In a cooling tube for PET preforms, this piece seats the hot preform's round tip, of 10 mm radius, passes vacuum to it, and holds the tube down on its carrier plate. The tube has a 22 mm bore and a floor 15 mm thick with a 9 mm hole. Below the floor the plate has an M8 thread that begins 4.5 mm under its face and opens into a vacuum passage at 30 mm. Water at 4 bar under two 9 mm seals lifts the tube with about 50 N, and the seals must stay squeezed. It is tightened from the tube's open end with about 5 N m. The maker needs 3,840 a year.

One turned piece does all three jobs: a 21.9 mm head with a dome, on a hollow M8 stem. The 35 mm stem passes the floor and leaves 15.5 mm in the thread, nearly two diameters, and still ends short of the vacuum passage.

The dome has the tip's 10 mm radius and is 8 mm deep, so the tip touches over a wide area and cools. A 3 mm hole runs right through for the vacuum, and a 5 mm hexagon socket under the dome takes the key.

The hole weakens the stem. At its 6.4 mm neck, 5 N m gives about 3.1 kN of pull, 124 MPa, and, if none of the torque were lost under the head, 102 MPa of shear, together about 216 MPa. That is about four fifths of what 6061-T6 yields at, and less than half for 7075-T6.

The stem is turned, the air hole drilled from both ends, the dome ball-milled and the socket broached.

The part in CadQuery (millimetres):

```python
"""Tube insert. The dome that the preform's tip sits in; its hollow stem is the tube's screw and carries the vacuum.
The head's underside lies on z = 0, on the tube's floor, 15 above the plate's face; +Z points to the tube's open end."""

import math
import cadquery as cq

tube_bore = 22
insert_l, insert_stem, dome_r, dome_depth, suction_d, socket_af = 20, 35, 10, 8, 3, 5

insert_outside = [(3.4, -insert_stem), (4, 0.6 - insert_stem), (4, -3), (3.2, -2.2), (3.2, 0), (tube_bore / 2 - 0.35, 0), (tube_bore / 2 - 0.05, 0.3), (tube_bore / 2 - 0.05, insert_l)]
socket_zs = (insert_l - dome_depth - 6, insert_l - dome_depth + 1)

body = (
    cq.Workplane("XZ")
    .polyline([(0, -insert_stem), *insert_outside, (0, insert_l)])
    .close()
    .revolve(360, (0, 0, 0), (0, 1, 0))
)
dome = cq.Workplane("XY", origin=(0, 0, insert_l - dome_depth + dome_r)).sphere(dome_r)
suction = cq.Workplane("XY", origin=(0, 0, -insert_stem)).circle(suction_d / 2).extrude(insert_l + insert_stem)
socket = (
    cq.Workplane("XY", origin=(0, 0, socket_zs[0]))
    .polygon(6, socket_af / math.cos(math.pi / 6))
    .extrude(socket_zs[1] - socket_zs[0])
)

result = body.cut(dome).cut(suction).cut(socket)
```
